- Upper face of a mower's moving bumper, between the skirt below and the fixed body above.
- Datum: ground under the rear axle; the nose points to -y, sizes in mm.
- Skirt: its shelf is at z 107, where its outer face reaches y -500 and x ±204. Its rear corners rise from (y -298, z 107) to (y -228, z 151).
- Fixed brow: underside at z 138. The bumper slides 14 rearward beneath it and turns 1.5 degrees each way.
- Screws come up through the shelf at (±45, -478), (±138, -445) and (±178, -345), with 10 of 3.9 thread-forming thread above it.
- A branch may push straight back with 140 N on the front of the face.
- Outdoors all season, seen from the front.
- 60,000 a year.

The band has to slide under the brow, so it stops at z 136.5 and keeps 1.5 mm of air. It leans back from the skirt to the brow and is open at the top and bottom, which lets it leave a plain mould.

ASA stands the sun without paint. The wall is 3.3 mm measured level. A 140 N push midway between the screws at x 45 and x 138, 99 mm apart, gives about 0.17 x 140 x 99 = 2,356 N mm, as the wall runs on past both but is clamped at neither. On a section of 29.5 x 3.3 mm that is 44 MPa, which leaves no margin below ASA's yield of about 45. Before the band is made, its wall must grow inward to 4 mm measured level, which brings the stress down to 30 MPa; a push test must confirm it.

Six bosses merge into the inside of the wall, and their pilot holes stop short of the visible face. At each rear end a sloping wall about 3 mm deep reaches out behind the skirt's raised corner and closes the gap there.

CAD program (CadQuery, mm):

```python
"""Nose band."""

import math
import cadquery as cq

WALL = 3
SLIGHT = 0.7  # draft on ribs and in bores
BOSS_D = 8.4
PILOT_D = 2.9
BUMPER_PLAN = [(0, -508.5, 1200), (127, -503.5, 100), (205, -403, 190), (205, -150, 0)]
BAND_TOP_PLAN = [(0, -480, 1200), (111, -473, 48), (165, -376, 220), (188, -150, 0)]
SKIRT_Z = 68
BAND_Z = 107
BAND_TOP = 136.5
BUMPER_DRAFT, BUMPER_LEAN = 2, 11
BAND_SCREWS = [(45, -478), (138, -445), (178, -345)]


def tan(degrees):
    return math.tan(math.radians(degrees))


def both(half):
    """A symmetric outline, or pattern of places, from its +x half."""
    return list(half) + [(-c[0], *c[1:]) for c in half[::-1] if c[0]]


def outline(corners, z=0, inset=0, shift=0):
    """A closed wire of lines and arcs through corners (x, y, radius), set in by inset and shifted along Y."""
    if sum(a[0] * b[1] - a[1] * b[0] for a, b in zip(corners, corners[1:] + corners[:1])) < 0:
        corners = corners[::-1]
    points, runs = [cq.Vector(c[0], c[1] + shift, z) for c in corners], []
    for k, p in enumerate(points):
        a, b = (p - points[k - 1]).normalized(), (points[(k + 1) % len(points)] - p).normalized()
        turn = math.atan2(a.cross(b).z, a.dot(b))
        p = p + cq.Vector(-a.y - b.y, a.x + b.x, 0) * (inset / (1 + a.dot(b)))
        r = max(corners[k][2] - inset * math.copysign(1, turn), 0.3) if corners[k][2] else 0
        reach, rise = r * math.tan(abs(turn) / 2), r / math.cos(turn / 2) - r
        runs.append((p - a * reach, p + (b - a).normalized() * rise, p + b * reach) if r else (p,))
    edges = []
    for run, ahead in zip(runs, runs[1:] + runs[:1]):
        if len(run) > 1:
            edges.append(cq.Edge.makeThreePointArc(*run))
        if (run[-1] - ahead[0]).Length > 1e-6:
            edges.append(cq.Edge.makeLine(run[-1], ahead[0]))
    return cq.Wire.assembleEdges(edges)


def loft(wires):
    return cq.Workplane(obj=cq.Solid.makeLoft(wires, True))


def turned(profile, x=0, y=0):
    """A profile (r, z) revolved about Z."""
    return cq.Workplane("XZ").polyline(profile).close().revolve(360, (0, 0, 0), (0, 1, 0)).translate((x, y, 0))


def post(x, y, z0, z1, d, draft=SLIGHT):
    """A round post, d across at its tip z1 and thicker toward its root z0."""
    return turned([(0, z0), (d / 2 + abs(z1 - z0) * tan(draft), z0), (d / 2, z1), (0, z1)], x, y)


def bore(x, y, mouth, floor, d, lead=0.4, draft=SLIGHT):
    """A hole with a lead-in chamfer, d across at its floor; one deeper than a wall has draft."""
    depth = abs(floor - mouth)
    way, r = math.copysign(1, floor - mouth), d / 2 + (depth > WALL) * depth * tan(draft)
    return turned([(0, mouth - way * 0.1), (r + lead + 0.1, mouth - way * 0.1), (r, mouth + way * lead), (d / 2, floor), (0, floor)], x, y)


def bumper_body(inset, z0, z1):
    return loft([
        outline(both(BUMPER_PLAN), z, inset + (z - SKIRT_Z) * tan(BUMPER_DRAFT), (z - SKIRT_Z) * tan(BUMPER_LEAN))
        for z in (z0, z1)
    ])


def band_cone(inset, past=0):
    foot = BAND_Z - SKIRT_Z
    return loft([
        outline(both(BUMPER_PLAN), BAND_Z - past, inset + WALL + 0.4 + foot * tan(BUMPER_DRAFT) - past * 0.7, foot * tan(BUMPER_LEAN)),
        outline(both(BAND_TOP_PLAN), BAND_TOP + past, inset + past * 0.7),
    ])


def ramp(drop):
    return (
        cq.Workplane("YZ", origin=(-260, 0, 0))
        .polyline([(-297 + drop * 1.6, BAND_Z), (-228, 150 - drop), (-130, 150), (-130, 100), (-297 + drop * 1.6 - 11, 100)])
        .close()
        .extrude(520)
    )


slab = cq.Workplane(origin=(0, -390, BAND_Z)).box(500, 500, BAND_TOP - BAND_Z, centered=(True, True, False))

band = (
    band_cone(0)
    .union(bumper_body(WALL + 0.35, BAND_Z - 0.5, BAND_TOP + 0.5).intersect(ramp(0)))
    .intersect(slab)
    .cut(band_cone(3.3, 1))
    .cut(ramp(3))
)
for x, y in both(BAND_SCREWS):
    band = band.union(post(x, y, BAND_TOP, BAND_Z, BOSS_D).intersect(band_cone(1.6, 0.5)))
for x, y in both(BAND_SCREWS):
    band = band.cut(bore(x, y, BAND_Z, BAND_TOP - 4, PILOT_D - 0.3).intersect(band_cone(3.6, 1)))

result = band
```
